A filter element takes water out of the hydraulic oil of a subsea vehicle. Please design the vessel that holds it.

It hangs in a 113 mm hole in a bracket whose top face is the datum, on four M8 screws on a 152 mm circle. The element is 84 mm in diameter and 104 mm long, with a 39.8 mm core spigot, 12 mm long, at its lower end. Oil comes in outside the element and leaves through the core.

A plastic cap closes the top, 110 mm above the datum. Its 95.9 mm plug reaches 16 mm down, seals on an O-ring and holds the element. Four M6 screws on a 114 mm circle fasten it.

Both fittings are M20 × 1.5 with face seals and 16 mm studs. The inlet looks inboard, 60 mm above the datum; the outlet looks aft, 55 mm below. The loop runs at 3 bar over the sea. It is fed from a valve bank at up to 210 bar, through a 4 l/min flow regulator. The outlet's fitting is a stop valve, which keeps the reservoir's oil back during a change of element. Keep within 100 mm of the axis. Two a year.

At 3 bar, and 3.5 at most, the walls are settled by threads and seals. The shape is round with a closed floor, so at two a year it is turned from 6061 bar and anodised.

The 96 mm bore takes the cap's plug and leaves 6 mm round the element for incoming oil. It ends 10 mm below the datum, so the element stands on that shoulder with its top under the plug. A 40 mm bore goes on down from there and fits the core's spigot, which keeps dirty and clean oil apart.

Above the bracket the outside is 130 mm, a 17 mm wall with room for the cap's M6 threads. Below, it is 112 mm and drops through the 113 mm hole. The 172 mm flange between them is 18 mm thick and carries the M8 screws.

Each port has a 32 mm spot-face, because a face seal can't sit on a round wall.

If a plain stop valve is shut while the loop is fed, the flow regulator doesn't limit the pressure, and the vessel can rise to 210 bar. On the 96 mm bore that is 152 kN, and the cap's four M6 screws, in A4-70, break at about 56 kN. So the stop valve's designer is asked for a bypass: a DN12 check valve, teed into the stop valve's nipple and its hose end, that opens toward the reservoir at 0.5 bar. It hangs under the stop valve, within 80 mm of that valve's axis. It lets the feed past a shut stop valve, and still keeps the reservoir's oil back during a change of element. With the stop valve shut, the vessel then runs at up to 3.5 bar, which is 2.5 kN on the cap, and the body needs nothing more. The loop mustn't be fed until the bypass is fitted.

The check valve can't replace the stop valve. On a dive with the feed off, the vessel's oil shrinks under pressure and cold, and the reservoir must top it up, or the sea can press in past the seals. So the stop valve must be open before each dive.

The model, in CadQuery:

```python
"""Trap body, for 3.5 bar at most: the stop valve on its outlet must have a bypass."""

import cadquery as cq

X, Y = cq.Vector(1, 0, 0), cq.Vector(0, 1, 0)

METRIC = {6: (1, 5, 6.6, 11, 10, 5), 8: (1.25, 6.8, 9, 14.5, 13, 6)}
TRAP_CIRCLE = 152
TRAP_CAP_CIRCLE = 114
TRAP_TOP = 110
TRAP_BODY = ((0, -105), (45, -105), (56, -95), (56, 0), (86, 0), (86, 7), (83, 7), (83, 11), (86, 11), (86, 18), (65, 18), (65, TRAP_TOP),
             (48, TRAP_TOP), (48, -10), (20, -10), (20, -85), (0, -85))
TRAP_PORTS = {"inlet": (cq.Vector(0, 62, 60), Y), "outlet": (cq.Vector(53, 0, -55), X)}  # outside the element, and under its core


def drilled(d, spots, depth):
    """Round cutters on the points of a workplane, along its normal."""
    return spots.circle(d / 2).extrude(depth)


body = (
    cq.Workplane("XZ")
    .polyline(TRAP_BODY)
    .close()
    .revolve(360, (0, 0, 0), (0, 1, 0))
    .faces(">Z")
    .edges()
    .chamfer(1)
)

# Clearance holes for screws
flange_spots = cq.Workplane("XY").polarArray(TRAP_CIRCLE / 2, 45, 360, 4)
body = body.cut(drilled(METRIC[8][2], flange_spots, 18))

# Blind threads, with the tap drill two pitches deeper
cap_spots = cq.Workplane("XY", origin=(0, 0, TRAP_TOP)).polarArray(TRAP_CAP_CIRCLE / 2, 45, 360, 4)
body = body.cut(drilled(6, cap_spots, -14))
body = body.cut(drilled(METRIC[6][1], cap_spots, -(14 + 2 * METRIC[6][0])))

for spot, out in TRAP_PORTS.values():
    port = cq.Workplane(cq.Plane(origin=spot, normal=out))
    body = body.cut(drilled(20, port, -spot.dot(out)))
    body = body.cut(drilled(32, port, 5))

result = body
```
